- The fixed half of a clamp that grips a rack's tube: it tilts on a hinge, holds two guide rods and houses the closing actuator.
- Datum: the hinge axis; y to the rear, z up, in mm.
- Hinge: two flanged bushes (23 outside, flanges 1.5 thick) between cheeks 62 apart.
- Rods: 20 diameter, at x ±50, z -42, running to the rear, each with an M10 thread in its end.
- Actuator on the line z -42: eye 20 wide on a 10 mm pin at y 7; gearbox 44 wide, from 16 behind the pin, between z -64 and 18.
- The pin is a shoulder screw with an M8 thread at its -x end. Its other end runs through a slot in the cheek at +x, and stops the tilt at 5° down and 4° up.
- A rubber buffer presses on the front at y -27, z -52.
- A duct for the clamp's leads lies under the block, on two M4 screws at x 48, y 70 and 106.
- A sliding jaw comes as near as y 146; leave 25 for fingers. Its guard is 136 wide inside, its top at z 20.
- Load: 785 N down at y 270; 650 N of pull to the rear; 2 kN of clamping.
- 200 a year.

Hinge, rods and actuator must keep true to each other, so one block of 6061 holds all their seats. At this volume milling beats a casting, which needs a pattern and then the same machining. Both rod seats are bored in one set-up.

In plan it is a T: a nose 58.4 mm wide between the cheeks, then 132 mm across for the rods. It ends at y 118, 28 mm short of the jaw. Each rod sits 40 mm deep and is drawn in by a screw through the 20 mm of metal behind it.

The actuator lies in a 45 mm slot, open at the rear, top and bottom; its eye has a 20.4 mm slot from below. That leaves 6.7 mm walls in the nose: 785 N × 0.255 m = 200 N m over 18,000 mm³, or 11 MPa; the pull adds 1. The thinnest place is 3 mm, between the hole for the actuator's pin and the slot. When the pin stops the tilt it presses that way with up to 785 N × 270 / 42.6 = 5 kN, and with 6 kN at the wall, since it overhangs. The 6.7 mm of wall beside the slot can bear that alone, at 90 MPa; 6061-T6 yields at 276. Inner corners of 9.5 and 10.5 mm suit ordinary cutters.

CAD program (CadQuery, mm):

```python
"""Clamp body. Hinged between two cheeks; it holds the guide rods, and the actuator stands in its slot. z = 0 is its underside, and the hinge axis lies at y 607, z 72."""

import math
import cadquery as cq


def tan(degrees):
    return math.tan(math.radians(degrees))


SIDES = (1, -1)
PITCH = {2.5: 0.45, 3: 0.5, 4: 0.7, 5: 0.8, 6: 1, 8: 1.25, 10: 1.5, 12: 1.75}
TAP_DRILL = {3: 2.5, 4: 3.3, 5: 4.2, 6: 5, 8: 6.8, 10: 8.5, 12: 10.2}
CLEAR = {3: 3.4, 4: 4.5, 5: 5.5, 6: 6.6, 8: 9, 10: 11, 12: 13.5}
LEAD_IN = 0.5  # chamfer on bores, seats and shaft ends
TUBE_BORE = 23
TUBE_LONG = 88.4
CLEVIS_SPAN = 92
FORK_GAP = 20.4
FORK_HOLE = 10.1
ARM_AXIS_Z = 88
HANGER_SPAN = 62
HINGE_Y = 607
HINGE_Z = 130
BODY_NOSE, BODY_WAIST, BODY_TAIL, BODY_Z, BODY_HIGH, BODY_HALF = 580, 665, 725, 58, 90, 66
BODY_NOSE_HALF = (HANGER_SPAN - CLEVIS_SPAN + TUBE_LONG) / 2  # leaves 0.3 of room at each bush's flange
BODY_PIN_Y, BODY_SLOT, BODY_SLOT_Y, EYE_SLOT_Y, EYE_SLOT_HIGH, SLOT_CORNER, MILLED = 614, 45, 622, 594, 43, 9.5, 10.5
GUIDE_X = 50
GUIDE_D = 20
GUIDE_SEAT = 40
DUCT_SCREW_X, DUCT_SCREW_YS, DUCT_THREAD = 48, (BODY_WAIST + 12, BODY_TAIL - 12), (4, 10)


def mirrored(half):
    """A closed outline from the corners of its left half."""
    return [*half, *[(-x, y) for x, y in half[::-1]]]


def tapped(d, depth):
    """A blind thread that runs up from z = 0, with three pitches of drilled hole and the drill's point above it."""
    core, floor = TAP_DRILL[d], depth + 3 * PITCH[d]
    profile = [(0, -LEAD_IN), (d, -LEAD_IN), (d, depth), (core, depth), (core, floor), (0, floor + core / 2 / tan(59))]
    return (
        cq.Workplane("XZ")
        .polyline([(across / 2, z) for across, z in profile])
        .close()
        .revolve(360, (0, 0), (0, 1))
    )


def body_blank():
    half = [(BODY_NOSE_HALF, BODY_NOSE), (BODY_NOSE_HALF, BODY_WAIST), (BODY_HALF, BODY_WAIST), (BODY_HALF, BODY_TAIL)]
    return (
        cq.Workplane("XY")
        .polyline(mirrored(half))
        .close()
        .extrude(BODY_HIGH)
        .edges("|Z")
        .filter(lambda e: abs(e.Center().x) < BODY_HALF - 1 and e.Center().y > BODY_NOSE + 1)
        .fillet(MILLED)
        .edges("|Z")
        .filter(lambda e: abs(e.Center().x) > BODY_HALF - 1 or e.Center().y < BODY_NOSE + 1)
        .fillet(3)
    )


def body_slot(wide, start, end, corner, high):
    return (
        cq.Workplane("XY")
        .box(wide, end - start, high, centered=(True, False, False))
        .edges("|Z")
        .fillet(corner)
        .translate((0, start, 0))
    )


ACTUATOR_SLOT, EYE_SLOT = (BODY_SLOT, BODY_SLOT_Y, BODY_TAIL + 15, MILLED), (FORK_GAP, EYE_SLOT_Y, BODY_SLOT_Y + 20, SLOT_CORNER)

axis = ARM_AXIS_Z - BODY_Z
body = (
    body_blank()
    .cut(body_slot(*ACTUATOR_SLOT, BODY_HIGH))
    .cut(body_slot(*EYE_SLOT, EYE_SLOT_HIGH))
)

# hinge bore
hinge = cq.Workplane("YZ", origin=(0, HINGE_Y, HINGE_Z - BODY_Z)).circle(TUBE_BORE / 2).extrude(BODY_HALF, both=True)
body = (
    body.cut(hinge)
    .edges("%CIRCLE")
    .edges(cq.selectors.RadiusNthSelector(-1))
    .chamfer(LEAD_IN)
)

# guide rod seats
body = (
    body.copyWorkplane(cq.Workplane("ZX", origin=(0, BODY_TAIL, axis)))
    .pushPoints([(0, side * GUIDE_X) for side in SIDES])
    .cboreHole(CLEAR[10], GUIDE_D, GUIDE_SEAT)
    .faces(">Y")
    .edges("%CIRCLE")
    .chamfer(LEAD_IN)
)

for way, d in ((1, FORK_HOLE), (-1, 8)):  # 8: M8
    body = body.cut(cq.Workplane("YZ", origin=(0, BODY_PIN_Y, axis)).circle(d / 2).extrude(way * BODY_HALF))

for y in DUCT_SCREW_YS:
    body = body.cut(tapped(*DUCT_THREAD).translate((DUCT_SCREW_X, y, 0)))

result = body
```
